The doors of a nitrogen cabinet are hollow steel pans, and their inside is open to the chamber's gas. Each door needs a bearing at top and bottom.

Measured from the door's end face, positive into the door:
- The end wall is 1.21 mm sheet with a 10 mm hole.
- An 8 mm fixed steel pin reaches 7.8 mm in at the bottom, and 11 mm in at the top when the door is lifted for service.
- The door rests on washers, 8.4 x 16 mm, whose top lies at -3 mm.
- Sideways load 480 N; door weight about 50 N.
- No gas may pass, and the joint to the door must conduct to earth it.
- Outside, stay within 8 mm of the axis.
- 2,400 a year, one design for both ends.

An open bush would leak chamber gas along the pin, so this one is blind. The bore runs 12 mm into the door, past the 11 mm that the pin can reach, and a 2 mm end wall closes it.

I turn it from brass, which runs well on a steel pin and can be silver-brazed, and nickel-plate it. The body is 9.85 mm in the 10 mm hole, which leaves 0.075 mm all round for the solder. That joint is both the gas seal and the earth connection.

A flange of 14 mm, 3 mm thick, bridges from the door to the washers and carries its weight. The bore is 8.3 mm, loose enough for two bushes in a welded door to line up. On some 10 mm of pin, 480 N press with 480 / (8 x 10) = 6 MPa.

The model, in FreeCAD:

```python
"""Pivot bush. Blind, as the inside of the door belongs to the chamber; it also earths the door."""

import FreeCAD as App
import Part
from FreeCAD import Vector

BUSH_FLANGE = 3
BUSH_RIM, BUSH_D, BUSH_L, BUSH_BORE, BUSH_DEEP = 14, 9.85, 14, 8.3, 12

bottom = Vector(0, 0, -BUSH_FLANGE)

flange = Part.makeCylinder(BUSH_RIM / 2, BUSH_FLANGE, bottom)
barrel = Part.makeCylinder(BUSH_D / 2, BUSH_L)
bore = Part.makeCylinder(BUSH_BORE / 2, BUSH_FLANGE + BUSH_DEEP, bottom)

result = flange.fuse(barrel).cut(bore).removeSplitter()
Part.show(result)
```
